A carton conveyor's two chain shafts rest on a pair of beams. This is the rear one. Positions run along the machine from the base's middle; the beam's top is 450 mm above the floor.
- Uprights support it at ±650 mm.
- Shaft bearings at −440 and 1,170 mm, on welded 12 mm threaded bars. Their M10 bolts, 105 mm apart, come through the bars by 6 mm.
- Guide-rail posts at −200 and 885 mm, each held by two M6 screws 64 mm apart, removable from above.
- Sensor brackets are welded to the rear face at −500, −275 and 1,225 mm, and cylinder posts on top at −75 and 222 mm; cross-members join the front face.
- A neighbouring conveyor's leg begins at −705 mm.
- Load at the far bearing: 300 N downward.
- 40 a year.

The far bearing sits 520 mm beyond its upright, so the beam is a cantilever there and should be deep. Rectangular tube, 50 × 100 × 4 mm on edge, takes 300 N × 0.52 m = 156 N m at about 6 N/mm², and sags less than 0.2 mm.

It is S235, sawn to 1,966 mm and drilled. It runs from −690 to 1,276 mm: short of the neighbouring leg at one end, past the last sensor bracket at the other.

All holes are in the top wall only. Four of 11 mm let the bearing bolts' ends pass into the tube, since the bars above hold the threads. Four of 9 mm take M6 blind rivet nuts for the post feet, because a 4 mm wall is thin for threads that are undone when the rails are moved.

The part in FreeCAD (millimetres):

```python
"""Rear beam. X runs from the base's middle; Y and Z from the middle of the tube's section, 400 above the floor."""

import FreeCAD as App
import Part
from FreeCAD import Vector

CLEAR = {4: 4.5, 5: 5.5, 6: 6.6, 8: 9, 10: 11, 12: 13.5, 14: 15.5, 16: 17.5}
RIVET_D = {4: 6, 5: 7, 6: 9, 8: 11}
TUBE_WALL = 4
SMALL_TUBE = 50
BEAM_X = (-690, 1276)
BEAM_H = 100
STATION_X = 365
STATION_SPAN = 1610
PILLOW_BOLTS = 105
REAR_POST_X = (-200, 885)
POST_FOOT_BOLTS = 64


def row(count, pitch, mid=0):
    return [mid + (k - (count - 1) / 2) * pitch for k in range(count)]


STATION_SHAFT_X = row(2, STATION_SPAN, STATION_X)


def rounded_bar(w, h, radius, a, b):
    """A bar along X from a to b, w wide in Y and h high in Z, with its long edges rounded."""
    bar = Part.makeBox(b - a, w, h, Vector(a, -w / 2, -h / 2))
    return bar.makeFillet(radius, [e for e in bar.Edges if e.BoundBox.XLength > 1])


def hollow(w, h, wall, a, b):
    """A cold-formed rectangular tube along X."""
    outer = rounded_bar(w, h, 2 * wall, a, b)
    return outer.cut(rounded_bar(w - 2 * wall, h - 2 * wall, wall, a, b))


def holes(d, xs, a, b):
    """Cutters along Z from a to b, on the beam's centre line."""
    return [Part.makeCylinder(d / 2, b - a, Vector(x, 0, a)) for x in xs]


post_feet = REAR_POST_X

beam = hollow(SMALL_TUBE, BEAM_H, TUBE_WALL, *BEAM_X)
cutters = holes(CLEAR[10], [x for mid in STATION_SHAFT_X for x in row(2, PILLOW_BOLTS, mid)], 0, BEAM_H / 2)
cutters += holes(RIVET_D[6], [x for mid in post_feet for x in row(2, POST_FOOT_BOLTS, mid)], 0, BEAM_H / 2)

result = beam.cut(cutters).removeSplitter()
Part.show(result)
```
